Keep water and mud out of a belt drive on the outside of a raft's rear leg. Datum: the lower shaft's axis, on the leg's outer face.

- The flat land is 42 mm wide, round-ended, from 21 mm below to 170 mm above.
- A groove in it holds a 2 mm soft O-ring, its middle line 2 mm inside the land's edge.
- Pulleys at 0 and 145 mm up, the upper adjustable by 2 mm. Largest flange 33 mm; shafts end 25 mm out. The belt is 31 mm wide overall.
- M4 standoffs, 7 mm hexagons, 25, 51 and 100 mm up; they end 5.5, 5.5 and 10.85 mm out. A small O-ring, 10 mm bore and 1.5 mm cord, lies round each foot.
- Water stands up to 86 mm above the datum. Sun heats the air inside, which must breathe.
- The raft's float begins about 70 mm out.
- It comes off for belt changes. 1,000 a year.

ASA stands sun and water without paint, and a moulded shell gives the rounded shape that plants slide off.

The cover fills the land, 42 × 191 mm, and is 29 mm deep with a 3 mm wall. That leaves 1 mm beyond the shaft ends and a little over 1 mm beside the pulley flange.

The screws have to pass through a wet wall into a dry case. So each sits in a well that stands between the belt's two runs and reaches down to the leg, where its foot presses on the small O-ring. Water that enters a well stays in it. A 6 mm hole in each well's floor takes a steel sleeve, so tightening loads the sleeve and not the plastic.

A 3 mm vent hole lies 122 mm up, 36 mm above the deepest water, with flat wall inside for a membrane patch. The sides taper by 1° so that the cover leaves its mould.

The model, in FreeCAD:

```python
"""Belt cover. It works under water: rim and wells lie on O-rings, and it breathes through a membrane.

The origin lies on the lower shaft's axis, on the leg's outer face; y points up and z away from the leg.
The heights among the constants are counted from a level 160 above that axis, so SCREW_Z is the axis itself.
"""

import math

import FreeCAD as App
import Part
from FreeCAD import Vector

SCREW_Z = -160
PLATE_TOP = 11
PLATE_CHAMFER = 1
REAR_LEG_W = 44
LEG_BOTTOM = -182
LEG_SCREWS_Z = (-109, -135)
COVER_TOP_SCREW_Z = -60
CBORE_D = 9
HEX_STANDOFF, STANDOFF_SINK = 12, 6.5  # length of the M4 standoffs, and how far the lower two are sunk into the leg
COVER_WELL = 10
COVER_FLOOR = 3
COVER_SLEEVE = 6  # a steel sleeve in each well's floor takes the screw's load
COVER_BOTTOM = LEG_BOTTOM + PLATE_CHAMFER
BELT_COVER = (REAR_LEG_W - 2 * PLATE_CHAMFER, PLATE_TOP - PLATE_CHAMFER, 29, 14, 3)  # width, top, depth, edge radius, wall
WELL_RING_DEPTH = 1.15
COVER_VENT_Z = -38
COVER_VENT_D = 3
LEG_WELLS = [(z, HEX_STANDOFF - STANDOFF_SINK) for z in LEG_SCREWS_Z]
BELT_WELLS = LEG_WELLS + [(COVER_TOP_SCREW_Z, HEX_STANDOFF - WELL_RING_DEPTH)]


def cover_plan(width, top, d=0.0, height=0.0):
    """Outline of a cover, d inside its rim; its origin lies on the lower shaft's axis."""
    r = width / 2 - d
    low = COVER_BOTTOM - SCREW_Z + width / 2
    high = top - SCREW_Z - width / 2
    a, b = Vector(r, low, height), Vector(r, high, height)
    c, e = Vector(-r, high, height), Vector(-r, low, height)
    return Part.Wire([
        Part.LineSegment(a, b).toShape(),
        Part.Arc(b, Vector(0, high + r, height), c).toShape(),
        Part.LineSegment(c, e).toShape(),
        Part.Arc(e, Vector(0, low - r, height), a).toShape(),
    ])


def rounded_block(width, top, d, depth, radius):
    """The outline drawn up to depth with 1 degree of draft, its upper edge rounded."""
    draft = depth * math.tan(math.radians(1))
    block = Part.makeLoft([cover_plan(width, top, d), cover_plan(width, top, d + draft, depth)], True, True)
    return block.makeFillet(radius, [e for e in block.Edges if e.CenterOfMass.z > depth - 0.01])


def standoff_rooms(wells):
    return [Part.makeCone(CBORE_D / 2 + 0.1, CBORE_D / 2 - 0.1, seat, Vector(0, z - SCREW_Z, 0)) for z, seat in wells]


def leg_cover(width, top, depth, edge, wall, wells):
    """A rounded shell whose rim lies on the leg. The floor of each well is screwed to a standoff."""
    room = rounded_block(width, top, wall, depth - wall, edge - wall)
    for z, _ in wells:
        room = room.cut(Part.makeCone(COVER_WELL / 2 + 1.7, COVER_WELL / 2 + 2.2, depth, Vector(0, z - SCREW_Z, 0)))

    cover = rounded_block(width, top, 0, depth, edge)
    for tool in [room] + standoff_rooms(wells):
        cover = cover.cut(tool)
    for z, seat in wells:
        y = z - SCREW_Z
        cover = cover.cut(Part.makeCylinder(COVER_SLEEVE / 2, COVER_FLOOR, Vector(0, y, seat)))
        cover = cover.cut(Part.makeCone(COVER_WELL / 2, COVER_WELL / 2 + 0.5, depth, Vector(0, y, seat + COVER_FLOOR)))
    return cover


COVER_VENT = Vector(0, COVER_VENT_Z - SCREW_Z, BELT_COVER[2] - BELT_COVER[4])  # on the inside

cover = leg_cover(*BELT_COVER, BELT_WELLS)
cover = cover.cut(Part.makeCylinder(COVER_VENT_D / 2, 3 * BELT_COVER[4], COVER_VENT - Vector(0, 0, BELT_COVER[4])))

result = cover
Part.show(result)
```
